When a spraying drone is folded for the van, each rear arm swings forward and must be caught and held beside the frame. The arm is a 38 mm carbon tube that arrives horizontally from outside and comes to rest parallel to a side rail, its axis 34 mm out from the rail's outer face. The rail offers two M4 threads, 32 mm apart along it and level with the tube's axis. Its face is cored out: only an 8.5 mm boss round each thread and the rail's two 3 mm rims, 27 to 30 mm above and below the threads, stand level with it. A rubber bumper, 10 mm across and 4 mm high, is to grip the tube so that it clicks in and out by hand. On rough roads, at 3 g, the 1.8 kg arm, whose weight sits mostly beyond this point, can press down with up to 93 N. Mud and spray chemicals reach the part; 20,000 are needed a year.

The tube comes in sideways, so the hook is open outward: a shallow saddle behind the tube and a jaw beneath it. The jaw's face lies 22 mm below the axis, 3 mm clear of the tube. The 4 mm bumper therefore has to squeeze by 1 mm as the tube passes, and sits 10.5 mm beyond the axis to keep it in.

Glass-filled nylon is gentler on the carbon than metal and needs no finish. The body is 18 mm wide, cored from both sides to a 2.6 mm web and 2.8 mm rims, so the moulding cools evenly. Its neck at the rail is 36 mm high: 93 N on the bumper, 45 mm out, is 4.2 N·m, and on about 1,900 mm³ gives 2 MPa. The jaw's root, 12 mm high, sees 4 MPa. A 4 mm foot spreads to the two screws. The mould parts across the middle of the width, and one slide forms the flat back with the screws' holes.

The body runs down to 30 mm below the screws, flush with the foot's back, and bears on the rail's lower rim: on that 28 mm lever the 4.2 N·m pulls each screw with 75 N. The foot alone ends 10.5 mm below the screws, short of the rim, and would bear only on the two bosses. They prop it just 4.25 mm below the screws, so the pull would be about 490 N a screw and would pinch the nylon at the bosses' edges, where it would creep and let the hook rock.

CAD program (build123d, mm):

```python
"""Arm hook. The hook that a folded rear arm lies in. Origin on the rail's outer face, z outward, x down."""

import math
from build123d import *

DRAFT = 1  # degrees, on mouldings and die castings
CLEAR = {2: 2.4, 2.9: 3.3, 3: 3.4, 3.9: 4.4, 4: 4.5, 5: 5.5}  # clearance holes
SIDES = (1, -1)
CUT = Mode.SUBTRACT
SIDE_ROTOR = (835, 434)
END_ROTOR = 688
SIDE_ARM, END_ARM = 665, 420  # hinge pivot to motor axis
FRONT_SWEEP, REAR_SWEEP = 22, 19  # degrees from x
FRONT_Z, NOSE_Z, TAIL_Z, REAR_Z = 590, 562, 508, 475  # arm axes
END_FOLD = 90  # downward
TUBE_D = 38
RAIL_X = 165
RAIL_HALF = 7
CLIP_SCREW = 16
CLIP_HALF = 9
CLIP_FOOT = 4
CATCH_DROP = 22
JAW_END = 17


def cos(degrees):
    return math.cos(math.radians(degrees))


def tan(degrees):
    return math.tan(math.radians(degrees))


def pegs(spots, d, z0, z1, draft=0.0, mode=Mode.ADD, on=Plane.XY):
    """Bosses or cored holes: d across at z0, narrowing toward z1 by the draft (widening if it is negative)."""
    high, way = abs(z1 - z0), math.copysign(1, z1 - z0)
    planes = [Plane(on.from_local_coords((x, y, z0)), x_dir=on.x_dir, z_dir=on.z_dir * way) for x, y in spots]
    add([Solid.make_cone(d / 2, d / 2 - high * tan(draft), high, p) if draft else Solid.make_cylinder(d / 2, high, p) for p in planes], mode=mode)


def outline(corners, inset=0.0):
    """A face through corners (x, y) or (x, y, radius), given anticlockwise, with every side moved in by inset."""
    points, edges, ends = [Vector(*c[:2]) for c in corners], [], []
    for k, (corner, p) in enumerate(zip(corners, points)):
        a, b = (p - points[k - 1]).normalized(), (points[(k + 1) % len(points)] - p).normalized()
        turn = math.degrees(math.atan2(a.cross(b).Z, a.dot(b)))
        inward = Vector(0, 0, 1).cross(a + b).normalized()
        p += inward * (inset / cos(turn / 2))
        r = max(corner[2] - inset * math.copysign(1, turn), 0.5) if len(corner) > 2 else 0
        reach = r * abs(tan(turn / 2))
        ends.append((p - a * reach, p + inward * math.copysign(r / cos(turn / 2) - r, turn), p + b * reach, r))
    for k, (start, crown, end, r) in enumerate(ends):
        edges.append(Edge.make_line(ends[k - 1][2], start))
        if r:
            edges.append(Edge.make_three_point_arc(start, crown, end))
    return Face(Wire(edges))


def oblong(x0, x1, y0, y1, *r):
    return [(x0, y0, *r), (x1, y0, *r), (x1, y1, *r), (x0, y1, *r)]


def tiers(levels, on=Plane.XY):
    """A ruled loft through levels (z, corners, inset)."""
    return Solid.make_loft([on.offset(z) * outline(corners, inset).outer_wire() for z, corners, inset in levels], ruled=True)


def drafted(corners, z0, z1, draft=DRAFT, inset=0.0, on=Plane.XY):
    """A prism with its outline at z0, narrowing toward z1 by the draft."""
    return tiers([(z0, corners, inset), (z1, corners, inset + abs(z1 - z0) * tan(draft))], on)


def parted(corners, half, draft=DRAFT, on=Plane.XY):
    """A prism that is drafted both ways from its parting at z = 0."""
    return tiers([(z, corners, abs(z) * tan(draft)) for z in (-half, 0, half)], on)


def turned(profile, on=Plane.XY):
    """A solid of revolution about z from its profile [(r, z), ...]."""
    with BuildPart() as part:
        with BuildSketch(Plane.XZ):
            Polygon(*profile, align=None)
        revolve(axis=Axis.Z)
    return on * part.part.solid()


def pockets(corners, half, web, rim, on):
    """Cores a parted prism out from both faces, to a rim and a web."""
    add([drafted(corners, s * half, s * web / 2, 2 * DRAFT, rim, on) for s in SIDES], mode=CUT)


ARMS = {  # heading, rotor's place, height, length, roll of the hinge, fold, hand of the propeller, and where its blades point
    "nose": (90, (0, END_ROTOR), NOSE_Z, END_ARM, -90, END_FOLD, 1, 80),
    "front left": (180 - FRONT_SWEEP, (-SIDE_ROTOR[0], SIDE_ROTOR[1]), FRONT_Z, SIDE_ARM, 0, 90 + FRONT_SWEEP, -1, 103),
    "rear left": (180 + REAR_SWEEP, (-SIDE_ROTOR[0], -SIDE_ROTOR[1]), REAR_Z, SIDE_ARM, 180, 90 + REAR_SWEEP, 1, 72),
    "tail": (270, (0, -END_ROTOR), TAIL_Z, END_ARM, -90, END_FOLD, -1, 125),
    "rear right": (-REAR_SWEEP, (SIDE_ROTOR[0], -SIDE_ROTOR[1]), REAR_Z, SIDE_ARM, 0, 90 + REAR_SWEEP, 1, 35),
    "front right": (FRONT_SWEEP, SIDE_ROTOR, FRONT_Z, SIDE_ARM, 180, 90 + FRONT_SWEEP, -1, 75),
}


def pod_at(arm):
    heading, (x, y), z = ARMS[arm][:3]
    return Pos(x, y, z) * Rot(0, 0, heading)


def arm_at(arm):
    return pod_at(arm) * Pos(-ARMS[arm][3], 0, 0)


def point(at, x=0.0, y=0.0, z=0.0):
    return [round(v, 4) for v in (at * Pos(x, y, z)).position]


HOOK_TUBE = point(arm_at("rear right"))[0] - RAIL_X - RAIL_HALF


def clip_holes():
    return [Solid.make_cone(CLEAR[4] / 2, CLEAR[4] / 2 - 0.1, 5, Plane((0, s * CLIP_SCREW, 0))) for s in SIDES]


def clip_foot():
    reach = CLIP_SCREW + 6
    with BuildPart() as foot:
        extrude(Plane.YZ.offset(-8) * outline([(-reach, 0), (reach, 0), (reach, CLIP_FOOT - 0.1), (0, CLIP_FOOT + 0.15), (-reach, CLIP_FOOT - 0.1)]), 20, dir=(1, 0, 0))
        add(parted(oblong(-6.5, 10.5, -5, 10), reach, on=Plane.XZ), mode=Mode.INTERSECT)
        add(clip_holes(), mode=CUT)
    return foot.part


z = HOOK_TUBE
hook = [(-6, -0.2), (30, -0.2), (35, z - 14, 10), (32, z + JAW_END, 2), (CATCH_DROP, z + JAW_END, 1), (CATCH_DROP, z - 4), (-23, z - 4, 1), (-21, z - 16, 10)]
with BuildPart() as rest:
    add(parted(hook, CLIP_HALF, on=Plane.XZ))
    split(bisect_by=Plane.XY, keep=Keep.TOP)  # a flat back, which bears on the rail's lower rim
    pockets(hook, CLIP_HALF, 2.6, 2.8, Plane.XZ)
    add(parted(hook, CLIP_HALF, 2, Plane.XZ) & turned([(0, -10), (22, -10), (22.2, 0), (22, 10), (0, 10)], Plane((0, 0, z), z_dir=(0, 1, 0))))
    for s in SIDES:
        pegs([(0, z)], TUBE_D + 0.04, 0, s * CLIP_HALF, -DRAFT, CUT, Plane.XZ)
    add(clip_foot())

result = rest.part
```
